- The turning drum of a wheel motor: it holds the magnets, closes their magnetic circuit, and joins the motor's two end covers.
- Magnet ring, glued in: 250 outside, 242 inside, 60 long, 32 poles, about 0.8 T in the gap.
- The covers' faces stand 84 apart. Each has a spigot of 249.95, 6 long, with an O-ring of 2 mm cord that seals against the drum, and must always return to the same angle.
- The magnets begin 12 from the inboard face.
- Torque between the covers: 310 N m from the motor, 1.1 kN m in hard braking. Cornering adds a bending moment of about 1 kN m, which goes once round the drum at every turn of the wheel.
- Room: the wheel's rim leaves 390 across.
- Splash and grit outside.
- 240 a year.

Magnetic back iron and structure can be one piece if it is steel, so the drum is turned from S235 tube: 272 outside, 250 inside, 84 long.

The 11 mm wall serves both jobs. Half a pole's flux, about 12 mm wide at 0.8 T, fills it to 0.9 T. Beside a screw hole 5.5 mm is left, at about 1.7 T, which the steel still carries.

Twelve M5 screws run through the wall from cover to cover, on a 261 circle in its middle. At about 7 kN each and 0.15 friction they hold 1.6 kN m, more than the brake asks. The 5.5 holes are long for their width, so they are drilled from both faces.

The bore centres both covers, and is turned smooth for their O-rings. A reamed hole in each face takes a 4 mm dowel that sets the cover's angle. The outside is powder-coated.

The model, in CadQuery:

```python
"""Rotor ring. The magnets' back iron, and the motor's drum.
z runs outboard from the wheel's middle plane; the inboard face is z = -51."""

import math
import cadquery as cq

DOWEL_GRIP = 0.03
MOTOR_D = 272
RING_BORE = 250
RING = (-51, 33)
MOTOR_PCD = 261
MOTOR_SCREWS = 12
PIN_ANGLE, COVER_PIN, COVER_PIN_HOLE = 180 / MOTOR_SCREWS, (4, 10), (4.1, 6)  # a dowel in each face of the ring clocks its cover
CLEARANCE = {3: 3.4, 4: 4.5, 5: 5.5, 6: 6.6, 8: 9, 10: 11, 12: 13.5}


def polar(r, angles):
    return [(r * math.cos(math.radians(a)), r * math.sin(math.radians(a))) for a in angles]


def bolt_circle(d, count, start=0):
    return polar(d / 2, [start + 360 * k / count for k in range(count)])


MOTOR_BOLTS = bolt_circle(MOTOR_PCD, MOTOR_SCREWS)
COVER_PINS = polar(MOTOR_PCD / 2, [PIN_ANGLE])

drum = (
    cq.Workplane("XY", origin=(0, 0, RING[0]))
    .circle(MOTOR_D / 2)
    .circle(RING_BORE / 2)
    .extrude(RING[1] - RING[0])
    .edges("%CIRCLE")
    .chamfer(0.5)
    .faces(">Z")
    .workplane(origin=(0, 0, 0))
    .pushPoints(MOTOR_BOLTS)
    .hole(CLEARANCE[5])
)

for z, way in zip(RING, (1, -1)):
    for d, depth in (
        (COVER_PIN[0] - DOWEL_GRIP, COVER_PIN_HOLE[1]),
        (COVER_PIN[0] - 0.2, COVER_PIN_HOLE[1] + 1),
    ):
        pin_hole = cq.Workplane("XY", origin=(0, 0, z)).pushPoints(COVER_PINS).circle(d / 2).extrude(way * depth)
        drum = drum.cut(pin_hole)

result = drum
```
